- Middle one of three coaxial shafts in a robot forearm. It takes 7.7 Nm peak from a spur wheel to a mitre gear, at up to 4,000 rpm.
- Datum: wrist motors' mounting face; stations along the axis in mm.
- Spur wheel: bore 17, from 33 to 45. Ball bearing next to it: 17 × 26 × 5, from 45 to 50.
- Front bearing: 17 × 30 × 7, from 338 to 345. Then a 2 mm spacer and the mitre gear, bore 17, from 347 to 361, its apex at 375.
- Outer shaft: 19 bore, from 51 to 277.
- Inner shaft: Ø10, right through, carried by a needle cup of Ø14 × 10 that ends at 389.
- Past 361, the mating gear comes within 12 of the axis.
- Greased; 60 a year.

Between a 10 mm shaft inside and a 19 mm bore outside there is room for a tube of 18 mm with an 11 mm bore. That leaves half a millimetre of clearance on each side.

It is turned from 42CrMo4, 355.5 mm long, with ground 17 mm seats. The 18 mm body forms the shoulders for both bearings, so parts go on from the nearer end. These shoulders are low: bearing catalogues ask for 19 mm, which the outer shaft's bore doesn't let through. So their edges are left sharp, only deburred: broken by 0.2 mm, they would end at 17.6 mm, just where the rings' flat faces begin. Sharp, they place the rings; the gear's thrust goes through the spacer into the front bearing, not onto a shoulder. The 16.8 mm nose lets the front bearing and gear slide over it, and holds the needle cup in a 14 mm bore.

The weakest place is under the 5 mm keyways, where 1.2 mm of wall is left. Even a plain tube of that thickness, 13.4 mm outside, would see only 7,700 / 258 = 30 MPa in shear.

CAD program (build123d, mm):

```python
"""Axis 5 shaft."""

from typing import NamedTuple
from build123d import *

class Key(NamedTuple):
    """A parallel key to DIN 6885, and how deep it lies in its shaft."""

    width: int
    height: int
    sunk: float
    length: int

    def top(self, d):
        return d / 2 - self.sunk + self.height


class Ring(NamedTuple):
    """A retaining ring, DIN 471 on a shaft or DIN 472 in a bore: its seat, its groove's diameter, its thickness and its free rim where that is widest."""

    seat: int
    root: float
    thick: float
    rim: float

    def groove(self, face, way=1):
        """Diameter, start and end of its groove, on that side of the face that it holds."""
        return self.root, *sorted((face, face + way * (self.thick + 0.1)))


class Reducer(NamedTuple):
    """Case and output as (start, (diameter, up to), ...), their bores, and the main bearings between them."""

    case: tuple
    case_bore: list
    output: tuple
    output_bore: list
    journal: int
    bearings_at: tuple
    bearing_width: int
    seal_at: float
    mark: tuple = ()  # station and angle of the zero mark on the case
    ports: tuple = ()  # plug, station and angle of each grease port in it

    @property
    def seal_width(self):
        return min(self.bearing_width / 2, 9)

    def on_case(self, z, angle):
        return on_rim(next(d for d, to, *_ in self.case[1:] if z < to), z, angle)


FOREARM = 970
FIT = 0.04
SEAT = 0.01  # what ball bearings' journals (k5), and the seats under keyed hubs, are larger than the bores that go on them
HOUSED = 0.02  # what a bearing's outer ring is larger than the seat that it is pressed into
CLOSE_FIT = 0.02  # what comes off those seats of shafts 4 and 6 whose pieces slide on
RUN = 0.06  # running clearance
EDGE = 0.5
GREASE_PLUG = (10, 1, 8)
BLEED_SCREW = (4, 0.7, 6)
BEARINGS = {
    608: (8, 22, 7), 698: (8, 19, 6), 6001: (12, 28, 8), 61800: (10, 19, 5), 61803: (17, 26, 5), 61804: (20, 32, 7), 61805: (25, 37, 7),
    61901: (12, 24, 6), 61903: (17, 30, 7), 61904: (20, 37, 9), 61908: (40, 62, 12),
}
LIP_SEALS = {"sleeve": (100, 120, 10), "case": (28, 38, 7), "cartridge": (12, 28, 5), "trunnion": (22, 30, 4), "needle": (10, 14, 3), "tilt": (40, 62, 7)}  # shaft, seat, width
END_RING = Ring(8, 7.6, 0.8, 10.6)
SHAFT_RING = Ring(10, 9.6, 1, 12.8)
GENERATOR_RING = Ring(25, 23.9, 1.2, 29.9)
TUBE_FRONT = -500
EXTENSION_LENGTH = 165
EXTENSION_BORES = (104, 120)
REDUCER_4 = Reducer(
    (-5, (EXTENSION_BORES[1] - FIT, 0), (152, 16), (152, 16.5), (138, 39, "cone"), (124, 76)), [(LIP_SEALS["case"][1], 2), (32, 3), (105, 30), (114, 76)],
    (4, (104, 35), (100 - RUN, 77), (122, 83)), [(102, 31), (40, 73), (44, 83)], 100, (36, 56), 10, 68,
    mark=(72, 90), ports=[(GREASE_PLUG, 8, 0), (BLEED_SCREW, 51, 268), (BLEED_SCREW, 51, 280)],
)
WAVE_GENERATOR = (6, (40, 14), (100, 30))  # size 40
WRIST_MOTORS_AT = -79
CARRIER_THICK = 13
WHEELS = {6: (14, 13), 5: (27, 18), 4: (45, 17.8)}
WHEEL_BOSSES = {6: 1, 5: 1, 4: 1.5}
CASE_SPACER = (27, 2)  # between the rear ring of shaft 4 and its bearing, it passes inside the ring of the gear case
SHAFTS, SHAFT_BODIES = {4: (25, 19), 5: (17, 11), 6: (10, 0)}, {4: 28, 5: 18, 6: 9.8}  # seats and bore; the diameter between the seats
SHAFT_NOSE, RING_END = (16.8, 14), 3  # past its gear's apex, shaft 5 carries a needle bearing for shaft 6; how far a shaft runs on past the face that its ring holds
THIN_KEY = Key(3, 3, 1.8, 12)
FLAT_KEY = Key(5, 3, 1.8, 10)
PILOT_SEAT = 10
PILOT_LENGTH = 28
CROSS_AT = {5: 174, 6: 129}  # how far behind the wrist centre the mitre gears of shafts 5 and 6 have their apexes
NOSE_BEARING_AT = 104
MITRE_BACK = 28
SHAFT_FROM = 14
NEEDLES = (14, 10)
TO_REAR = Location(Plane.YZ)


def up(z):
    return Pos(0, 0, z)


def outline(points, plane=Plane.XY, corner=0):
    """A closed sketch through the points, its corners rounded."""
    points = [tuple(p)[:2] for p in points]
    if sum(a[0] * b[1] - b[0] * a[1] for a, b in zip(points, points[1:] + points[:1])) < 0:
        points.reverse()
    with BuildSketch(plane) as sketch:
        Polygon(*points, align=None)
        if corner:
            fillet(sketch.vertices(), corner)
    return sketch.sketch


def on_rim(d, z, angle=0):
    """The frame that looks out of a round face."""
    return up(z) * Rot(0, 0, angle) * TO_REAR * up(d / 2)


def half_section(start, *outside, bore=(), edge=EDGE):
    """Half the section of a round piece along z, from steps (diameter, up to), with its outside corners chamfered."""

    def flank(steps):
        points, z = [], start
        for d, to, *cone in steps:
            points += [(d / 2, to)] if cone else [(d / 2, z), (d / 2, to)]
            z = to
        return points

    corners = flank(outside) + flank(bore or [(0, outside[-1][1])])[::-1]
    corners = [Vector(p) for k, p in enumerate(corners) if p != corners[k - 1]]
    points = []
    for before, here, after in zip(corners[-1:] + corners, corners, corners[1:] + corners[:1]):
        back, on = before - here, after - here
        turn = on.normalized().cross(back.normalized()).Z
        if turn > 0.9 and here.X and edge and min(back.length, on.length) > 0.5:  # lower shoulders stay sharp, to place the bearings' rings
            size = min(edge, 0.4 * back.length, 0.4 * on.length)
            points += [here + back.normalized() * size, here + on.normalized() * size]
        elif abs(turn) > 1e-6:
            points.append(here)
    return outline(points, Plane.XZ)


def turn(*steps, at=Location(), mode=Mode.ADD, **how):
    """Revolves a stepped section about the z axis of a frame."""
    revolve(at * half_section(*steps, **how), Axis(at), mode=mode)


def fits(bearing, pressed=False):
    """Journal (k5), seat (H7 where the ring slides, N7 where it is pressed) and width for a ball bearing; small rings take half the interference."""
    bore, d, width = BEARINGS[bearing]
    return bore + (SEAT if bore >= 10 else SEAT / 2), d - pressed * (HOUSED if d >= 30 else HOUSED / 2), width


def round_groove(root, start, end):
    turn(start, (root + 8, end), bore=[(root, end)], edge=0, mode=Mode.SUBTRACT)


def key_shape(key, d, middle):
    with BuildSketch(Plane.YZ.offset(d / 2 - key.sunk)) as sketch:
        with Locations((0, middle)):
            SlotOverall(key.length, key.width, rotation=90)
    return sketch.sketch


def key_seat(key, d, *middles):
    for middle in middles:
        extrude(key_shape(key, d, middle), key.height, mode=Mode.SUBTRACT)


CASE_SPACER_AT = sum(WHEELS[4]) + GENERATOR_RING.thick
CASE_BEARING_AT = CASE_SPACER_AT + CASE_SPACER[1]
SHAFT_KEYS = {4: FLAT_KEY, 5: FLAT_KEY, 6: THIN_KEY}
CENTRE_AT = FOREARM + TUBE_FRONT - WRIST_MOTORS_AT  # the wrist centre, from the motor faces
MITRE_AT = {axis: CENTRE_AT - x for axis, x in CROSS_AT.items()}
INPUT_4 = EXTENSION_LENGTH - WRIST_MOTORS_AT
PILOT_BEARING_AT = INPUT_4 + REDUCER_4.output[-1][1] - PILOT_SEAT + PILOT_LENGTH - BEARINGS[61903][2]
NOSE_END, NOSE_BEARING = MITRE_AT[5] + SHAFT_NOSE[1], CENTRE_AT - NOSE_BEARING_AT - BEARINGS[698][2]
RINGS_AT = WHEELS[5][0] + BEARINGS[61800][2], MITRE_AT[6] - MITRE_BACK - SHAFT_RING.thick
NOSE_RING_AT, GENERATOR_RING_AT = CENTRE_AT - NOSE_BEARING_AT, INPUT_4 + WAVE_GENERATOR[-1][1]
RING_GROOVES = {4: [GENERATOR_RING.groove(CASE_SPACER_AT, -1), GENERATOR_RING.groove(GENERATOR_RING_AT)], 5: [], 6: [SHAFT_RING.groove(RINGS_AT[0]), SHAFT_RING.groove(MITRE_AT[6] - MITRE_BACK, -1), END_RING.groove(NOSE_RING_AT)]}
KEYS_AT = {axis: (sum(WHEELS[axis]) - WHEEL_BOSSES[axis] + 0.5 - key.length / 2, INPUT_4 + 18 if axis == 4 else MITRE_AT[axis] - MITRE_BACK + 7) for axis, key in SHAFT_KEYS.items()}
SHAFT_STEPS = {
    4: (WHEELS[4][0] + 6, (SHAFTS[4][0] + SEAT, CASE_BEARING_AT + BEARINGS[61805][2]), (SHAFT_BODIES[4], INPUT_4 + WAVE_GENERATOR[0]), (SHAFTS[4][0] - CLOSE_FIT, GENERATOR_RING_AT + RING_END)),
    5: (WHEELS[5][0] + 6.5, (SHAFTS[5][0] + SEAT, WHEELS[4][0] + BEARINGS[61803][2]), (SHAFT_BODIES[5], PILOT_BEARING_AT), (SHAFTS[5][0] + SEAT, MITRE_AT[5] - SHAFT_FROM), (SHAFT_NOSE[0], NOSE_END)),
    6: (
        CARRIER_THICK - BEARINGS[608][2], (fits(608)[0], CARRIER_THICK), (SHAFTS[6][0] + SEAT, RINGS_AT[0] + 3), (SHAFT_BODIES[6], NOSE_END - NEEDLES[1] - 2),
        (SHAFTS[6][0] + SEAT, NOSE_END + 1), (SHAFTS[6][0] - CLOSE_FIT, MITRE_AT[6] - SHAFT_FROM), (SHAFT_BODIES[6], NOSE_BEARING), (fits(698)[0], NOSE_RING_AT + RING_END),
    ),
}
axis = 5

(d, bore), end = SHAFTS[axis], SHAFT_STEPS[axis][-1][1]
with BuildPart() as shaft:
    turn(*SHAFT_STEPS[axis], bore=[(bore, end - NEEDLES[1]), (NEEDLES[0], end)] if axis == 5 else [(bore, end)], edge=0.3)
    key_seat(SHAFT_KEYS[axis], d, *KEYS_AT[axis])
    for ring in RING_GROOVES[axis]:
        round_groove(*ring)

result = shaft.part
```
